- Needed: 108,000 a year, 36 in each servo motor.
- Job: insulate one coil side from the steel core, on a 300 V supply.
- Slot, by distance from the motor's axis: 5.4 mm wide at radius 56, widening evenly to 8.4 mm at its floor at radius 73, where the corners have a 1.5 mm radius. The core is 225 mm long, with sharp stamped edges at both ends.
- A strip 5 mm wide closes the slot between radius 56.05 and 56.85.
- The slot must also take 66 wires of 1.0 mm, pressed in from the open side.
- The core may reach 140 °C; resin fills the slot after winding.

The liner must cost little copper room and survive wires being pushed past it. PET film 0.3 mm thick does both: it stands far more than 300 V and takes only about a tenth of the slot's area. It is cut flat on a steel-rule die and folded hot over a form, so it keeps its shape in the slot.

The section is a U that follows the slot with 0.05 mm to spare for resin. Its legs end at radius 56.9, just under the closing strip, so the strip isn't lifted. The open side lets the wires in.

At 231 mm it stands 3 mm out of the core at each end. That keeps the wires off the stamped edges and lengthens the path over the surface.

Plain PET film is commonly rated for 130 °C. At 140 °C it depends on the resin round it, so this needs an ageing test.

CAD program (FreeCAD, mm):

```python
"""Slot liner."""

import math
import FreeCAD as App
import Part
from FreeCAD import Vector

GLUE = 0.05


def lean(depth, angle):
    return depth * math.tan(math.radians(angle))


STACK_L = 225
SLOTS = 36
SLOT_TOP = 56
SLOT_FLOOR = 73
TOOTH_W = 4.4
SLOT_CORNER = 1.5
LINER_T, LINER_CUFF, WEDGE = 0.3, 3, (5, 0.8)
COIL_TOP = SLOT_TOP + WEDGE[1] + 2 * GLUE


def slot_half(r, tooth, count):
    """Half the width of a slot between parallel teeth."""
    return lean(r, 180 / count) - tooth / 2 / math.cos(math.pi / count)


def slot_prism(top, floor, tooth, count, inset=0):
    """One slot, lying along X, as long as the liner, with its floor corners rounded."""
    near, far = (slot_half(r, tooth + 2 * inset, count) for r in (top, floor - inset))
    points = [(top, -near), (floor - inset, -far), (floor - inset, far), (top, near)]
    corners = [Vector(x, y, -LINER_CUFF) for x, y in points]
    face = Part.Face(Part.makePolygon(corners + corners[:1]))
    prism = face.extrude(Vector(0, 0, STACK_L + 2 * LINER_CUFF))
    floor_edges = [
        e for e in prism.Edges
        if e.BoundBox.ZLength > STACK_L and abs(e.CenterOfMass.x - (floor - inset)) < 0.01
    ]
    return prism.makeFillet(SLOT_CORNER - inset, floor_edges)


outer = slot_prism(COIL_TOP, SLOT_FLOOR, TOOTH_W, SLOTS, GLUE)
inner = slot_prism(COIL_TOP - 1, SLOT_FLOOR, TOOTH_W, SLOTS, GLUE + LINER_T)
liner = outer.cut(inner)

result = liner
Part.show(result)
```
